A hand-guided jib has an elbow with a vertical axis. This part ends the inner arm and houses the elbow's bearings.

- Bearings: two of 25 × 52 × 15, with their outer faces 120 mm apart. A spacer with a 45 mm collar sits between their inner rings and is centred by this part's bore.
- The arm is a 60 mm square tube. Its axis meets the pivot axis at mid-height; it can be sawn to suit and is welded on airtight.
- The outer arm's fork swings round the part, which must stay within 55 mm of the axis.
- A 6 mm locking pin rises 5.5 mm into the underside, 34 mm from the axis. Seen from above it lies 84 degrees clockwise from the line that runs from the axis to the arm.
- Moment from the outer arm and a 25 kg carton: 320 N·m.
- 24 a year.

The moment works on bearing centres 105 mm apart, so each bearing takes 320 / 0.105 = 3.0 kN. The housing must stay round after welding.

I turn it from S355 bar, 90 across and 120 long. The 46 mm bore leaves a 3 mm shoulder behind each outer ring and 0.5 mm round the spacer's collar. The seats are 15 deep and 0.025 under 52, for a light press fit. They are turned with stock and finished after welding, because the seam pulls the ring out of round.

A flat milled 31 mm from the axis is 65 wide and 90 high, so the 60 mm tube needs only a square cut. It ends level with the seats' shoulders, and leaves 8 mm of wall to the bore and 5 mm to the seats' inner edges. Its height is for the seams above and below the tube, which must be airtight and carry the moment. A flat 72 high would leave a slot there only 6 mm wide and up to 14 mm deep, and a torch couldn't reach the root at an angle that fuses both sides. At 90 the room is 15 mm wide and up to 13 mm deep, and a slim TIG torch reaches the root. Both ends taper to 84 across.

The lock's hole is 6.5 wide and 8 deep. At 34 mm radius it has 4.75 mm of metal towards the bearing seat and as much towards the outside.

CAD program (FreeCAD, mm):

```python
"""Elbow hub."""

import FreeCAD as App
import Part
from FreeCAD import Vector

Z = Vector(0, 0, 1)
INNER_HEADING, CRANK = 96, 50
OUTER_HEADING = 182
HUB_D = 110
SEAT_GRIP = 0.025
ARM_FLAT_L = 90  # leaves 15 above and below the tube for the torch
ELBOW_D, ELBOW_L, ELBOW_FLAT, ELBOW_TAPER = 90, 120, 31, (3, 22)
ELBOW_BEARING = (25, 52, 15)
ELBOW_BORE = 46
ELBOW_LOCK = (12, 6, 26, 14, 7, 25, 24)
ELBOW_LOCK_R = 34
LOCK_PLAY = 0.5
ELBOW_PARK = 60


def rod(d, start, way, length):
    """A cylinder from start along way."""
    return Part.makeCylinder(d / 2, length, start, way)


def block(x0, x1, y0, y1, z0, z1):
    return Part.makeBox(x1 - x0, y1 - y0, z1 - z0, Vector(x0, y0, z0))


def turned(profile, cuts=()):
    """A profile of (radius, z) corners, revolved about Z."""
    points = [Vector(r, 0, z) for r, z in profile]
    face = Part.Face(Part.makePolygon(points + points[:1]))
    part = face.revolve(Vector(0, 0, 0), Z, 360)
    for tool in cuts:
        part = part.cut(tool)
    return part


def both_ends(half):
    """A profile that is the same at both ends, from its upper half."""
    return [*half, *[(r, -z) for r, z in half[::-1]]]


def seats(half, outer, steps, taper=(1, 1)):
    """A hub with the same stepped bore at both ends; steps: (diameter, depth) from the end inward, the last is the bore."""
    profile, z = [(outer / 2, half - taper[1]), (outer / 2 - taper[0], half), (steps[0][0] / 2 + 0.6, half), (steps[0][0] / 2, half - 0.6)], half
    for (d, depth), (inner, _) in zip(steps, steps[1:]):
        z -= depth
        profile += [(d / 2, z), (inner / 2, z)]
    return both_ends(profile)


ELBOW_SEATS = [(ELBOW_BEARING[1] - SEAT_GRIP, ELBOW_BEARING[2])]
ELBOW_HUB = seats(ELBOW_L / 2, ELBOW_D, [*ELBOW_SEATS, (ELBOW_BORE, 0)], ELBOW_TAPER)
KNUCKLE_HEADING = INNER_HEADING + CRANK + 180


def flat(x):
    return block(x, 2 * x, -HUB_D, HUB_D, -ARM_FLAT_L / 2, ARM_FLAT_L / 2)


parked = App.Rotation(Z, OUTER_HEADING + ELBOW_PARK - KNUCKLE_HEADING).multVec(Vector(ELBOW_LOCK_R, 0, -ELBOW_L / 2))

result = turned(ELBOW_HUB, [flat(ELBOW_FLAT), rod(ELBOW_LOCK[1] + LOCK_PLAY, parked, Z, ELBOW_LOCK[1] + 2)])
Part.show(result)
```
